This propeller drives the right side of an underwater scooter: 39 N at 3,500 rpm, turning anticlockwise seen from behind, with 0.55 N m available. The water leaves through 38 cm².

Distances are in mm aft of the inlet plane. The propeller fits over a motor rotor 42 across, from 30.5 to 68. The rotor's front face has two M3 threads at radius 13, opposite each other, and four 5 mm flushing holes at radius 12, 45° from the threads; these must stay open. A 5.02 shaft end stands out to 27.

The duct round it has a radius of 43.4 at 52. Fixed parts begin at 67.5 behind and end at 25.5 in front; within a radius of 21.9 those in front end at 15.1, which leaves room for the screws' heads. For finger safety no blade may come forward of 46. It will meet sand, weed and the odd pebble in salt water. We make 30,000 a year.

Thrust through the outlet needs a jet of √(39 / (1000 x 0.0038)) = 3.2 m/s. A pitch of 60 mm at 58 turns a second gives 3.5 m/s, which leaves a little slip.

Four left-handed blades reach 42.3 mm radius, 1.1 mm from the duct. Each spans 60° of the circle, so 30° stays open between neighbours. Seen along the axis they do not overlap, and a two-part mould can draw them without slides. They lie between 46.5 and 57.5 mm, and the mould's halves meet along them. The hub therefore keeps a constant radius of 23.7 from 46 to 59, which takes in the blades' root radii too. A hub that tapered both ways from 52 would catch in the mould, with an undercut of up to 0.13 mm.

Polycarbonate is chosen for pebbles more than for thrust. At about 10 N a blade, acting some 11 mm from the hub, the root sees only about 5 MPa. Blades are 3.6 mm thick at the root and 2.1 mm at the tip, measured along the axis, and thin toward both edges. Polycarbonate cracks from sharp corners when a pebble strikes, so both faces run into the hub with a root radius of 1 mm. Over the first 19° of each blade it grows to that from 0.4 mm at the front edge: a full 1 mm there would reach forward to 45.5, while 0.4 mm ends at 46.1.

The hub is a cup over the rotor, with a 3 mm front wall. That wall has the shaft's centring hole, two screw holes and the four flushing holes.

The model, in CadQuery:

```python
"""Right propeller."""

import cadquery as cq

CLEAR = 3.2
RING_Z = 33
PLATE_Z = 30.5
PROP_SCREW_R = 13
FLUSH_R = 12
FLUSH_D = 5
BLADES, BLADE_Z, PITCH, BLADE_ROOT = 4, 52, 60, 23.67  # BLADE_Z keeps every blade aft of 46, for finger safety; BLADE_ROOT lies just under the hub's skin, so that the root radii run into it
PROP_SEAT = 27.5
PROP_HUB = [(2.6, PROP_SEAT), (22.6, PROP_SEAT), (23.4, PROP_SEAT + 0.8), (23.7, 46), (23.7, 59), (23.3, 66), (21.55, 66), (21.1, PLATE_Z), (2.6, PLATE_Z)]  # straight along the blades, where the mould's halves meet
BLADE = [(-30, 40.5, 1, 1, 0.4), (-22, 42.1, 2.5, 1.6, 0.7), (-11, 42.3, 3.4, 2, 1), (0, 42.3, 3.6, 2.1, 1), (11, 42.3, 3.2, 1.9, 1), (22, 42.1, 2.2, 1.5, 1), (30, 40.5, 1, 1, 1)]  # angle, tip radius, root and tip thickness, radius in the root's corners
ROOT_CURVE = [(0, 1), (0.076, 0.617), (0.293, 0.293), (0.617, 0.076), (1, 0)]  # a quarter circle of radius 1, from hub to blade: distance from the hub, distance from the blade's face


def blade_z(angle):
    return BLADE_Z + PITCH * angle / 360


def blade_section(angle, r, root, tip, radius):
    """The blade in a plane through the axis, with the radii at its root."""
    z = blade_z(angle)
    front, rear = [[(BLADE_ROOT + radius * u, z + way * (root / 2 + radius * v)) for u, v in ROOT_CURVE] for way in (-1, 1)]
    section = (
        cq.Workplane("XZ")
        .moveTo(*front[0])
        .spline(front[1:], includeCurrent=True)
        .lineTo(r, z - tip / 2)
        .lineTo(r, z + tip / 2)
        .lineTo(*rear[-1])
        .spline(rear[-2::-1], includeCurrent=True)
        .close()
    )
    return section.val().rotate(cq.Vector(0, 0, 0), cq.Vector(0, 0, 1), angle)


def flush_holes():
    """The propeller's own pressure drives water through the air gap and out of these, with the heat, the sand and the salt."""
    return (
        cq.Workplane("XY", origin=(0, 0, PROP_SEAT - 1))
        .polarArray(FLUSH_R, 45, 360, 4)
        .circle(FLUSH_D / 2)
        .extrude(RING_Z - PROP_SEAT + 2)
    )


def make_left_propeller():
    blade = cq.Solid.makeLoft([blade_section(*station) for station in BLADE])
    propeller = (
        cq.Workplane("XZ")
        .polyline(PROP_HUB)
        .close()
        .revolve(360, (0, 0, 0), (0, 1, 0))
    )
    for k in range(BLADES):
        propeller = propeller.union(
            cq.Workplane(obj=blade.rotate(cq.Vector(0, 0, 0), cq.Vector(0, 0, 1), 360 * k / BLADES))
        )
    screw_holes = (
        cq.Workplane("XY", origin=(0, 0, PROP_SEAT - 1))
        .polarArray(PROP_SCREW_R, 0, 360, 2)
        .circle(CLEAR / 2)
        .extrude(RING_Z - PROP_SEAT + 2)
    )
    return propeller.cut(screw_holes).cut(flush_holes())


result = make_left_propeller().mirror("XZ")
```
